On a small cross shaft in a robot's wrist, a toothed pulley must stand 7 mm away from a 6800 ball bearing. The shaft is 10 mm in the bearing and steps down to 8 mm half a millimetre inside its outer face. The bearing's inner ring is 12.9 mm across at that face, and its outer ring, which stands still, starts at 13.4. The pulley's hub is 16 mm across and has its own set screw, so the part between them carries no torque, only the push when the pulley is fitted. The shaft turns at up to 3,600 rpm. One goes into each machine, 40 a year.

This is a plain ring, turned from C45 bar and blackened, 7 mm long to set the pulley's place.

The outside diameter matters most. The pulley's hub, at 16 mm, would rub on the bearing's still outer ring if it came up to it, so the ring has to touch the inner one alone. At 12.5 mm it stays inside the inner ring's 12.9 mm edge and 0.45 mm clear of the outer ring all round, and still bears on a band from 10 to 12.5 mm.

The bore is 8.1 mm: it slides over the 8 mm shaft by hand, and 0.05 mm of eccentricity on so light a ring does no harm at 3,600 rpm. Both ends are faced in one chucking where possible, since they must be parallel for the pulley to run true.

The part in CadQuery (millimetres):

```python
"""Spacer."""

import cadquery as cq

MOTOR_100_SHAFT = 8
WAVE_17_HUB_Z = 25.5
PULLEY_HUB = 7.5
FORK_GAP = 102
FORK_W = 126
CARTRIDGE_Y = (29, 62)

TINE_T = (FORK_W - FORK_GAP) / 2
PULLEY_Z = WAVE_17_HUB_Z - TINE_T - PULLEY_HUB  # from the outer face of the fork that holds the wrist to the pulley's hub

spacer = (
    cq.Workplane("XY")
    .circle(12.5 / 2)
    .circle((MOTOR_100_SHAFT + 0.1) / 2)
    .extrude(FORK_W / 2 + PULLEY_Z - CARTRIDGE_Y[1])
)

result = spacer
```
